The sliding hook of a robot's pallet gripper has two of these. Each reaches down past the edge of an empty pallet and puts a finger under its top board.

Datum: pallet's edge at x 0, positive into the pallet; z 0 at the underside of the top board.
- Above, it joins a steel plate that slides on a guide. Beside it that plate covers z 249 to 361, and x −18 and beyond.
- A 35 mm steel cross tube ties the two together at x −28, z 21.
- Below the board the pallet is open for 100 mm.
- The pallet weighs 25 kg and is lifted at 5 m/s².
- The hook closes with 630 N at the pallet's edge, and one leg may take it all.
- It must find its way under the board despite splinters and sag.
- 600 a year.

The closing force counts, not the pallet's weight. On one leg it bends the root, at the sliding plate's lower edge, by 630 N × 0.249 m = 157 N m. A flat leg loaded on edge resists that well: 8 mm of steel, 60 mm wide, sees 33 MPa.

Its neighbours are steel, so I make it of mild steel and weld it to both. Leg and finger are one laser-cut outline, with no joint where the load turns the corner.

The finger reaches 36 mm under the board. Its top is flat, to carry the pallet. Its underside rises from about 40 mm deep at the root to 9 mm at the tip, so a thin nose goes in first and most of the 100 mm opening stays free. The leg leans away from the pallet on its way down, and a radius of 60 leads into the upright face. Three 28 mm holes run down the middle, where bending is least. The edges are chamfered.

The part in FreeCAD (millimetres):

```python
"""Hook leg. It is drawn flat: the pallet's edge is at x = -668, the underside of the top board at y = -595, and y points up."""

import FreeCAD as App
import Part
from FreeCAD import Vector
from math import cos, radians, sin, tan

PLATE_BREAK = 0.5  # chamfers on the cut edges that a hand meets, on thin plates


def polar(r, angle, centre=(0, 0)):
    return centre[0] + r * cos(radians(angle)), centre[1] + r * sin(radians(angle))


def outline(corners):
    """A face through corners (x, y, radius)."""
    arcs, ends = [], []
    for before, here, after in zip([corners[-1], *corners], corners, [*corners[1:], corners[0]]):
        p, r = Vector(here[0], here[1], 0), here[2]
        a = (Vector(before[0], before[1], 0) - p).normalize()
        b = (Vector(after[0], after[1], 0) - p).normalize()
        half = a.getAngle(b) / 2
        start, end = p + a * (r / tan(half)), p + b * (r / tan(half))
        middle = p + (a + b).normalize() * (r / sin(half) - r)
        arcs.append(Part.Arc(start, middle, end).toShape())
        ends.append((start, end))
    edges = []
    for arc, a, b in zip(arcs, ends, [*ends[1:], ends[0]]):
        edges += [arc, Part.LineSegment(a[1], b[0]).toShape()]
    return Part.Face(Part.Wire(edges))


SIDE_T = 8
FINGER_Z = -595
HOOK_FACE = -668
corners = [
    (-618, -224, 16),
    (-678, -216, 16),
    (-736, -630, 14),
    (HOOK_FACE, -636, 14),
    (HOOK_FACE + 36, FINGER_Z - 9, 3),
    (HOOK_FACE + 36, FINGER_Z, 3),
    (HOOK_FACE, FINGER_Z, 3),
    (HOOK_FACE, FINGER_Z + 30, 60),
]
holes = [(28, [polar(k, -98, (-652, -260)) for k in (125, 185, 250)])]

part = outline(corners).extrude(Vector(0, 0, SIDE_T))
for d, points in holes:
    for x, y in points:
        part = part.cut(Part.makeCylinder(d / 2, SIDE_T + 2, Vector(x, y, -1)))

rims = [e for e in part.Edges if abs(e.CenterOfMass.z - SIDE_T / 2) > SIDE_T / 2 - 0.01]
result = part.makeChamfer(PLATE_BREAK, rims)
Part.show(result)
```
